Ninety-six of these drive the disposable pistons of a pipetting head, one each, so we need 14,400 a year.

A moving plate carries the shafts in 1.1 mm holes. The floor that a shaft hangs from is the datum. A flat cover lies 2.0 mm above it, with a 1.5 mm silicone sheet beneath, which should be squeezed by 0.3 mm to hold each shaft down. Neighbours are 9 mm apart.

Below, the shaft slides through a 1.2 mm guide. Up to 31 mm of it stands free between plate and guide. It then enters a piston's socket, made for a 1.0 mm shaft, whose floor is 41 mm below the datum. The socket is two springy jaws that start slightly closed.

Pushing in takes 1.3 N, pulling out about 1 N. Laboratory air, no oil. All must end at the same height.

At 14,400 a year, and 41 times as long as it is thick, this part would be slow to turn. It is cold headed from drawn 1.0 mm 304 wire, which already has the diameter and surface needed, then ground to its point, tumbled and passivated.

The head is 2.0 mm across, well over the plate's 1.1 mm hole. Its height follows from the cover: 2.0 - 1.5 + 0.3 = 0.8 mm. It holds 2.5 mm³, or 3.2 mm of wire. That is more than three diameters, so it is formed in two blows.

The shaft is 41 mm long below the head and reaches the socket's floor. Its last 1.7 mm tapers at 10 degrees a side to 0.4 mm, which spreads the jaws gently.

Buckling is no concern. With 31 mm free and pinned ends, the limit is π² x 193,000 x 0.049 / 31² = 97 N, against 1.3 N.

The model, in build123d:

```python
"""Piston shaft."""

from build123d import *

TIP_TOP = -2.5
PISTON_SOCKET = 2.5
PIN_D, PIN_HEAD_D, PIN_HEAD_H, PIN_POINT = 1, 2, 0.8, 1.7  # the 96 piston shafts, with 10 degree points
PAD_T = 1.5
PAD_SQUEEZE = 0.3
PAD_POCKET = PIN_HEAD_H + PAD_T - PAD_SQUEEZE
P_DOWN = 2
RAM_Z, RAM_T = 32, 8
RAM_TOP = RAM_Z + RAM_T
PIN_L = RAM_TOP - PAD_POCKET - (TIP_TOP + P_DOWN - PISTON_SOCKET)


def outline(points, radius):
    """A polygon with rounded corners; radius is one for all, or one for each."""
    radii = radius if isinstance(radius, (list, tuple)) else [radius] * len(points)
    with BuildSketch(mode=Mode.PRIVATE) as sketch:
        with BuildLine():
            Polyline(*points, close=True)
        make_face()
        for point, r in zip(points, radii):
            if r:
                fillet(sketch.vertices().sort_by_distance((*point, 0))[0], r)
    face = sketch.sketch.face()
    return face if face.normal_at().Z > 0 else -face


PIN_PROFILE = [(0, -PIN_L), (0.2, -PIN_L), (PIN_D / 2, PIN_POINT - PIN_L), (PIN_D / 2, 0), (PIN_HEAD_D / 2, 0), (PIN_HEAD_D / 2, PIN_HEAD_H), (0, PIN_HEAD_H)]
profile = PIN_PROFILE

with BuildPart() as part:
    with BuildSketch(Plane.XZ):
        add(outline(profile, 0))
    revolve(axis=Axis.Z)

result = part.part
```
